The deck of a plant monitor separates the wet upper part from the electronics. Datum: its middle, x towards the display, y towards the far side.

- A card sleeve, 130 mm in x and 140 in y outside, with 2 mm walls, stands on it. It must be possible to tape the two together at both y sides, where up to 5 mm may show.
- Under it are frame plates, 2 mm thick, along x = ±58 and y = ±65. The middle of their top edges is cut away 10 mm deep for other wires, over 66 mm at x = ±58 and 44 mm at y = ±65; tape under the deck fits there too. Tabs 8 mm in x, 2 mm thick and 2 mm high rise at (±36, ±65).
- On it stands a tray with plant and water: 13 N. A hand on the sleeve adds 100 N.
- Three 1.4 mm wires, side by side at 1.5 mm pitch, come down the inner face of the sleeve's rear wall (x = −63), centred on y = 57. They have plugs on their ends and must go in sideways.
- One a year; keep it light.

The frame carries the edges on both sides of its wire gaps, so a flat sheet of 2 mm corrugated card can span the middle. Under 13 N it should sag about 1.8 mm there, an estimate still to be tested. The sleeve's load goes through to the frame plates that its walls cross.

The sheet is 130 x 145 mm: flush with the sleeve in x, and with a 2.5 mm ledge at each y side for tape to turn round. Four slots of 8.2 x 2.2 mm drop over the tabs, which end flush and leave the top flat for the tray.

The wires get a notch in the rear edge, not a hole that their plugs would have to pass. It is 5 mm wide for a row of 4.4 mm, and 3.5 mm deep: 2 mm lies under the sleeve's wall and 1.5 mm is left for the wires. All of it is laser-cut.

The model, in FreeCAD:

```python
"""Deck."""

import FreeCAD as App
import Part
from FreeCAD import Vector

WALL = 2
SLOT_PLAY = 0.2
BASE_Y = 150
SLEEVE_X = 130
SLEEVE_Y = 140
DECK_LEDGE = 2.5  # beyond the sleeve at each y side, for the tape
DECK_Y = SLEEVE_Y + 2 * DECK_LEDGE
LEAD_NOTCH = (3.5, 5)
LEAD_Y = 57
FRAME_Y = BASE_Y - 2 * WALL
FRAME_INSET = 8
BEARER_Y = FRAME_Y / 2 - FRAME_INSET
TAB_W, DECK_TAB_X = 8, 36

deck = Part.makeBox(SLEEVE_X, DECK_Y, WALL, Vector(-SLEEVE_X / 2, -DECK_Y / 2, 0))

slot_x, slot_y = TAB_W + SLOT_PLAY, WALL + SLOT_PLAY
cuts = [
    Part.makeBox(slot_x, slot_y, WALL, Vector(x - slot_x / 2, y - slot_y / 2, 0))
    for x in (-DECK_TAB_X, DECK_TAB_X)
    for y in (-BEARER_Y, BEARER_Y)
]
notch_x, notch_y = LEAD_NOTCH
cuts.append(Part.makeBox(notch_x, notch_y, WALL, Vector(-SLEEVE_X / 2, LEAD_Y - notch_y / 2, 0)))

result = deck.cut(cuts)
Part.show(result)
```
